Closes the top of a bearing in a toy car's hull, after a leg's tube has been laid in from above.

- Datum: x from the car's centre plane, y and z from the tube's axis, which lies on the hull's seam.
- Tube: 16 across, turns by hand. Its flange, 19 across, ends at x = 17.2 and must stay inboard of the bearing.
- A lug on the flange sweeps the upper half at 14.0 radius, from x = 15.2 to 17.0.
- A square toothed dog, 19 wide and 1.8 thick, starts at x = 11.7 and slides 0.8 toward the centre. It must not turn.
- Hull ribs end at the seam: a guide at x = 11.4 to 12.9 and a bearing at 17.4 to 19.2. Posts 4.5 across with 1.8 pilot holes stand at x = 18.2, y = ±18.3.
- Ceiling: 23.5 above the seam.
- Loads: part of a 45 N spring's outward thrust, and up to about 30 N upward. The dog also turns against its guide, here and in the hull, with up to 0.8 N m about the tube's axis.
- 200,000 a year.

The cap completes two openings that the hull can only half form: a round bearing and a square guide. I mould it in ABS. All its openings face down or up, so a straight-pull mould makes it.

Two upright walls continue the hull's ribs. The outer one is 1.8 mm thick with half a 16.2 mm bore; the inner one is 1.5 mm thick with half a 19.2 mm square. Both have bevels that guide the flange and the dog in. Strips of an arch join the walls at 14.4 mm inner radius, 0.4 mm clear of the lug. The crown between them is open over 16 mm to save material.

Ears 3.2 mm thick take one screw each. An 8 mm screw leaves 4.8 mm in the hull's post. The thrust acts above the screws and tips the crown outward. Half of it, 22.5 N about 6 mm up, pulls some 31 N in each screw over the 2.2 mm from the screws to the posts' outboard edge. The upward load adds 15 N. The dog's torque can lift one corner of the guide with 42 N, which is 0.8 N m over 19 mm. The nearer ear takes 32 N of that, and as the guide lies 8.1 mm inboard of the same edge, its screw feels 118 N, about 164 N in all; 3 mm of full thread in ABS, at 20 MPa in shear, holds about 400 N. Two tabs reach 2.5 mm down the outboard face of the hull's rib, but they lean 6° away from it and would touch only after nearly 7° of tipping. They keep the cap from sitting too far inboard; the screws alone resist the tipping.

The model, in FreeCAD:

```python
"""Front stub cap."""

import math
import FreeCAD as App
import Part
from FreeCAD import Vector

WALL = 1.8
DRAFT = 1
LONG_DRAFT = 0.6  # on the upright walls, the window and the dog's guide
CLEAR_D = 2.6
HIP_X = 47  # centre plane to the plane of a leg
RIB_T = 1.5
GUIDE_X = 11.4
BEARING_X = 17.4
LEAD_IN = 0.7
ARCH_R, ARCH_T, STUB_CAP_SCREW, STUB_CAP_EAR_D = 14.4, 1.2, (18.2, 18.3), 5.4  # the cap that holds each stub down
STUB_CAP_EAR_T, STUB_CAP_NECK_X = 3.2, 14.6  # thickness of its ears, and the inboard side of the necks that join them to the arch
STUB_CAP_WINDOW = 16  # the crown between its two walls is open, to save weight
STUB_CAP_TAB_Y, STUB_CAP_TAB_L = (9.5, 12.5), 2.5
TUBE_D = 16
RUN = 0.2  # play of moulded pivots, on the diameter
DOG_SIDE = 19
FLANGE_D = 19


def tan(angle):
    return math.tan(math.radians(angle))


def block(x0, x1, y0, y1, tip, draft=DRAFT):
    """A rectangle drawn from z = 0 to z = tip, its sides drafted toward the tip."""
    lean = abs(tip) * tan(draft)
    up = math.copysign(1, tip)
    # a wedge tapers along y, so it is turned to taper along z
    z0, z1 = sorted((-up * y0, -up * y1))
    wedge = Part.makeWedge(x0, 0, z0, z0 + lean, x0 + lean,
                           x1, abs(tip), z1, z1 - lean, x1 - lean)
    wedge.rotate(Vector(0, 0, 0), Vector(1, 0, 0), up * 90)
    return wedge


def rod(radius, x0, x1):
    """A cylinder along x."""
    cylinder = Part.makeCylinder(radius, x1 - x0, Vector(0, 0, x0))
    cylinder.rotate(Vector(0, 0, 0), Vector(0, 1, 0), 90)
    return cylinder


def dog_guide():
    """The square notch in which half a dog slides, with its lead-in."""
    fit, far = (DOG_SIDE + RUN) / 2, GUIDE_X + RIB_T + 1
    return [
        block(GUIDE_X - 2, far, -fit - 0.1, fit + 0.1, fit, LONG_DRAFT),
        block(GUIDE_X - 2, far + 1, -fit - LEAD_IN, fit + LEAD_IN, 2 * LEAD_IN, 30),
    ]


def flange_lead_in():
    """The bevel on the bearing's rib that guides the stub's flange behind it."""
    return block(BEARING_X - 2, BEARING_X + LEAD_IN / 2, -FLANGE_D / 2 - 1.5, FLANGE_D / 2 + 1.5, 2 * LEAD_IN, 25)


x, y = STUB_CAP_SCREW
outside, r = BEARING_X + WALL, ARCH_R + ARCH_T


def arch(radius, x0, x1):
    return rod(radius, x0 - 1, x1 + 1).common(block(x0, x1, -2 * r, 2 * r, r + 1, LONG_DRAFT))


room = arch(ARCH_R, GUIDE_X + RIB_T, BEARING_X)
room = room.fuse(block(GUIDE_X + RIB_T, BEARING_X, -STUB_CAP_WINDOW / 2, STUB_CAP_WINDOW / 2, r + 1, LONG_DRAFT)).removeSplitter()

cap = arch(r, GUIDE_X, outside)
holes = []
for way in (1, -1):
    ear = Part.makeCone(STUB_CAP_EAR_D / 2, STUB_CAP_EAR_D / 2 - STUB_CAP_EAR_T * tan(DRAFT), STUB_CAP_EAR_T)
    ear.rotate(Vector(0, 0, 0), Vector(0, 0, 1), -135 * way)  # the cone's seam lies inside the neck
    ear.translate(Vector(x, way * y, 0))
    neck = block(STUB_CAP_NECK_X, outside - 0.1, *sorted((way * (r - 0.8), way * y)), STUB_CAP_EAR_T)
    lug = ear.fuse(neck).removeSplitter()
    near, far = sorted(way * v for v in STUB_CAP_TAB_Y)
    tab = block(outside - 0.4, outside + RIB_T, near, far, 2 * STUB_CAP_TAB_L)
    tongue = block(outside + 0.06, outside + RIB_T, near, far, -STUB_CAP_TAB_L, 6)
    cap = cap.fuse(lug).fuse(tab).fuse(tongue).removeSplitter()
    holes.append(Part.makeCylinder(CLEAR_D / 2, STUB_CAP_EAR_T + 2, Vector(x, way * y, -1)))

for tool in [room, *dog_guide(), flange_lead_in(), rod((TUBE_D + RUN) / 2, BEARING_X - 1, HIP_X), *holes]:
    cap = cap.cut(tool)

result = cap.removeSplitter()
Part.show(result)
```
